- Houses the electronics and the upright motor of a welding carriage, and carries the operating panel.
- Datum: deck top, midway between the two front fixing threads; x toward the web, y rearward, z up.
- Fixing threads: M4 in the chassis, under the 4 mm deck, at x ±53, y 0 and 29 mm.
- Motor inside: x -39 to -2, y -9 to 31, up to z 91 mm.
- Panel on top: 138 x 70.5 mm, M3 screws at x ±64, y -23.3 and 33.8; its switches reach 25 mm below it.
- Rear cover: M3 screws at x ±64, z 14 and 114 mm. Motor and board are reached from there.
- Circuit board, 100 x 76 mm, on 6 mm studs on the front wall.
- Sockets: 16 mm supply on the side away from the web, 12 mm trigger on the web side.
- A hand lever swings in front, its near face at y -31 mm.
- Spatter and dust; 400 a year.

The height follows from what stands in line: 91 mm of motor, 25 mm of switches and 12 mm for wires make 128 mm. The front wall goes to y -30, 1 mm behind the lever, and the box is 140 mm wide and 70.5 mm deep.

I leave top and rear open for panel and cover, so front and sides come from one blank of 1.5 mm DC01 with eight bends. It is laser-cut and powder coated, and at 400 a year it needs no press tool. The bends alone would leave a 3 mm notch at each of the eight corners, with a hole nearly 2 mm wide through which grinding dust gets to the board. So the corners are welded shut and dressed flush before coating. The welds run 6 mm in from the sides: on the supply side the deck ends 4 mm in, and welds of the notches alone would leave 1 mm of the slots at the foot flange's ends open from below.

Each side wall has three flanges. The foot flanges are 23 mm wide, to reach the deck's screws; those for panel and cover are 12 mm and take clinch nuts, since 1.5 mm sheet is too thin for an M3 thread that is used often. The nuts' holes lie close to the bends and would be pulled out of round, so they are drilled afterwards. The sockets sit low in the side walls, at z 24 and 19 mm, below the board's plugs.

CAD program (CadQuery, mm):

```python
"""Control box. Stands on z = 0 with its front on y = 0: front and side walls, with flanges for deck, panel and cover.
The brief's datum is at y = 30 here."""

import cadquery as cq

CLEARANCE = {3: 3.4, 4: 4.5, 5: 5.5, 6: 6.6, 8: 8.4, 10: 10.5}
CLINCH_D = 4.2  # hole for a self-clinching M3 nut
BOX_W = 140
BOX_D = 70.5
BOX_H = 128
SHEET_T, SHEET_R = 1.5, 1.5
BOX_FLANGE, BOX_FOOT = 12, 23
EAR_Y = SHEET_T + 0.5  # the top flanges run on past their bends, to give the clinch nuts an edge
WELD_L = 6  # the corner welds, in from the sides: the deck ends 4 in on the supply side
BOX_SCREWS = [(x, y) for x in (-53, 53) for y in (30, 59)]
COVER_SCREWS = [(x, z) for x in (-64, 64) for z in (14, 114)]
PANEL_D = BOX_D
PANEL_SCREWS = [(x, y) for x in (-64, 64) for y in (-28.5, 28.5)]
POWER_AT, POWER_HOLE = (22, 24), 16.2  # GX16 socket: from the front wall, above the deck
TRIGGER_AT, TRIGGER_HOLE = (32, 19), 12.2  # GX12 socket


def block(x, y, z):
    return (
        cq.Workplane("XY")
        .box(abs(x[1] - x[0]), abs(y[1] - y[0]), abs(z[1] - z[0]))
        .translate((sum(x) / 2, sum(y) / 2, sum(z) / 2))
    )


x, t, r, bend = BOX_W / 2, SHEET_T, SHEET_R, SHEET_T + SHEET_R

# The corner welds, flush with the bends: a full body with the bends' radii, cleared but for its corners
body = block((-x, x), (0, BOX_D), (0, BOX_H))
welds = (
    body.edges("|Z").fillet(bend)
    .intersect(body.edges("|Y").fillet(bend))
    .cut(block((-x, x), (bend, BOX_D - bend), (0, BOX_H)))
    .cut(block((-x, x), (0, BOX_D), (bend, BOX_H - bend)))
    .cut(block((WELD_L - x, x - WELD_L), (0, BOX_D), (0, BOX_H)))
)

# Front and side walls, with the flanges for the cover
walls = (
    block((-x, x), (0, BOX_D), (bend, BOX_H - bend))
    .edges("|Z").fillet(bend)
    .faces("<Z or >Z").shell(-t)
    .cut(block((BOX_FLANGE - x, x - BOX_FLANGE), (BOX_D - bend, BOX_D), (0, BOX_H)))
)

# Side walls, with the flanges for deck and panel
sides = (
    block((-x, x), (bend, BOX_D - bend), (0, BOX_H))
    .edges("|Y").fillet(bend)
    .faces("<Y or >Y").shell(-t)
    .cut(block((BOX_FOOT - x, x - BOX_FOOT), (0, BOX_D), (0, bend)))
    .cut(block((BOX_FLANGE - x, x - BOX_FLANGE), (0, BOX_D), (BOX_H - bend, BOX_H)))
)

box = walls.union(sides).union(welds).union(block((bend - x, x - bend), (0, t), (0, BOX_H)))
for s in (-1, 1):
    box = box.union(block((s * (x - BOX_FLANGE), s * (x - bend)), (EAR_Y, BOX_D - 0.3), (BOX_H - t, BOX_H)))

deck_holes = cq.Workplane("XY").pushPoints(BOX_SCREWS).circle(CLEARANCE[4] / 2).extrude(t)
panel_holes = (
    cq.Workplane("XY", origin=(0, PANEL_D / 2, BOX_H))
    .pushPoints(PANEL_SCREWS).circle(CLINCH_D / 2).extrude(-t)
)
cover_holes = (
    cq.Workplane("XZ", origin=(0, BOX_D, 0))
    .pushPoints(COVER_SCREWS).circle(CLINCH_D / 2).extrude(t)
)
power_hole = cq.Workplane("YZ", origin=(-x, 0, 0)).center(*POWER_AT).circle(POWER_HOLE / 2).extrude(t)
trigger_hole = cq.Workplane("YZ", origin=(x, 0, 0)).center(*TRIGGER_AT).circle(TRIGGER_HOLE / 2).extrude(-t)

result = box.cut(deck_holes).cut(panel_holes).cut(cover_holes).cut(power_hole).cut(trigger_hole)
```
